Inside the ankle spring of a prosthetic leg, a damper's rod has to be joined in line to a hollow barrel, 26 mm outside, whose M22 × 1 thread starts at its front face, the datum. The 10 mm rod ends in an M8 × 1 thread 10.5 mm long behind a shoulder; a plunger inside the barrel comes to within 8 mm of the datum, and the coil around everything has a 27 mm bore. A rubber washer 22 mm across is glued on the side facing the damper and lands on its tube at full toe-up; heel strike pulls the joint with about 0.94 kN, and 40 are wanted a year.

The joint is one turned plug of 7075, threaded inside for the rod and outside for the barrel.

Its flange is 26 mm across, flush with the barrel and 0.5 mm clear of the coil all round, and gives the 22 mm washer a full seat. Behind it, the M22 × 1 end reaches 7 mm into the barrel and stops 1 mm short of the plunger.

Flange and thread together make the plug 12 mm long, so the rod's whole 10.5 mm end is used and stays inside. About 9 mm of real thread carries the pull: 940 N over roughly 105 mm² is 9 MPa.

Two 3 mm holes in the flange's rim take a pin spanner. A relief behind the outer thread lets the flange seat on the barrel. The plug is anodised black.

CAD program (build123d, mm):

```python
"""Barrel cap. Screws onto the damper's rod, and the barrel onto it.
z = 0 is the flange's face toward the damper, and z rises into the barrel, whose front face, the datum, lies at z = 5."""

import math
from build123d import *

LEAD_IN = 0.3
RELIEF = 1.5
THREAD_ROOT = 0.7
DAMPER_D = 26
ROD_THREAD = 8
CAP_THREAD, CAP_THREAD_LENGTH, CAP_FLANGE = 22, 7, 5
SPANNER_HOLE_D = 3
SPANNER_HOLE_DEPTH = 3


def flank(point, y):
    """The plane that looks outward from a side face, at the point (x, z)."""
    return Plane((point[0], y, point[1]), x_dir=(1, 0, 0), z_dir=(0, math.copysign(1, y), 0))


def threaded_end(d, length, relief=RELIEF):
    """The half section of a male thread, from its tip at z = 0 to the shoulder."""
    neck = d / 2 - THREAD_ROOT * relief / RELIEF
    return [(neck, 0), (d / 2, d / 2 - neck), (d / 2, length - relief), (neck, length - relief), (neck, length)]


def drilled(d, depth, point=118):
    """A blind hole down from z = 0 that ends in a drill's point."""
    return Solid.revolve(Face(Plane.XZ * Wire.make_polygon([(0, 0), (d / 2, 0), (d / 2, -depth), (0, -depth - d / 2 / math.tan(math.radians(point / 2)))])), 360, Axis.Z)


def turned_piece(profile):
    """A round piece from its half section (radius, z)."""
    with BuildPart() as piece:
        with BuildSketch(Plane.XZ):
            add(Face(Wire.make_polygon(profile)))
        revolve(axis=Axis.Z)
    return piece.part


CAP_LENGTH = CAP_FLANGE + CAP_THREAD_LENGTH
CAP_HOLES = [flank((0, CAP_FLANGE / 2), side * DAMPER_D / 2) for side in (-1, 1)]


def cap_outside():
    r = DAMPER_D / 2
    return [(r - LEAD_IN, 0), (r, LEAD_IN), (r, CAP_FLANGE), *((x, CAP_LENGTH - z) for x, z in threaded_end(CAP_THREAD, CAP_THREAD_LENGTH)[::-1])]


with BuildPart() as cap:
    add(turned_piece([(ROD_THREAD / 2, 0), *cap_outside(), (ROD_THREAD / 2, CAP_LENGTH)]))
    with Locations(CAP_HOLES):
        add(drilled(SPANNER_HOLE_D, SPANNER_HOLE_DEPTH), mode=Mode.SUBTRACT)

result = cap.part
```
